A toothed belt lies in the grooves of a small block, and something has to keep it there. Design that clamping piece; we use 1,200 a year.

Measure from the block's grooved face, its lower edge and the middle of its length. The block is 30 mm long and 23.5 mm high, and a carriage sits directly on its top. The belt covers heights 0.5 to 15.5 mm, and its back stands 1.2 mm out from the face. Two M3 threads are in the face at height 18 mm, 10.5 mm either side of the middle. The carriage's walls stand 6.8 mm out from the face, and the screw heads, 1.7 mm high, must stay inside that too. On half of the carriages the walls stand only 5.8 mm out, but there they reach down just 1 mm below the block's top. The belt pulls lengthwise with up to 220 N. The teeth carry this pull, so the piece must only stop them climbing out, without crushing the belt.

Both screws are above the belt, so a flat plate would tip as they tighten and pinch only one edge. I add a heel along the top, beyond the screws, that rests on the block's face. The plate then bridges from heel to belt.

The heel stands 1.1 mm proud, against a belt back of 1.2 mm. That squeezes the belt by 0.1 mm when the plate lies parallel to the face. Nothing hard stops it there on the belt's side, so the screws need a set torque.

The plate is 3 mm thick and 30 mm long, so it covers every groove. With the heel it stands 4.1 mm off the face, and the screw heads bring that to 5.8 mm, inside the 6.8 mm available. Where the walls stand 5.8 mm out, they face only the plate's top edge, at 4.1 mm; the heads lie below them. It ends 0.5 mm below the block's top to stay clear of the carriage.

I mill it from 6061-T6, since the 1.1 mm step sets the squeeze and has to be accurate. Two 3.4 mm holes take the screws.

The part in CadQuery (millimetres):

```python
"""Belt jaw. The block's grooved face is at y = 9.17, its lower edge at z = 9.5 and the middle of its length at x = 0."""

import cadquery as cq

BELT_PITCH = 3
PULLEY_D = 18.34
BELT_T = 1.2
CEILING = 33
ANCHOR_TEETH = 10
ANCHOR_FOOT = 9.5
ANCHOR_L = ANCHOR_TEETH * BELT_PITCH
JAW_T, JAW_SCREWS, JAW_BITE = 3, [(-10.5, 27.5), (10.5, 27.5)], 0.1
CLEAR = {3: 3.4, 4: 4.5, 5: 5.5, 6: 6.6}

JAW_FACE = PULLEY_D / 2 + BELT_T - JAW_BITE + JAW_T

jaw = (
    cq.Workplane("YZ")
    .polyline([
        (JAW_FACE, ANCHOR_FOOT),
        (JAW_FACE, CEILING - 0.5),
        (PULLEY_D / 2, CEILING - 0.5),
        (PULLEY_D / 2, CEILING - 2),
        (JAW_FACE - JAW_T, CEILING - 2),
        (JAW_FACE - JAW_T, ANCHOR_FOOT),
    ])
    .close()
    .extrude(ANCHOR_L / 2, both=True)
    .copyWorkplane(cq.Workplane("XZ"))
    .pushPoints(JAW_SCREWS)
    .hole(CLEAR[3])
)

result = jaw
```
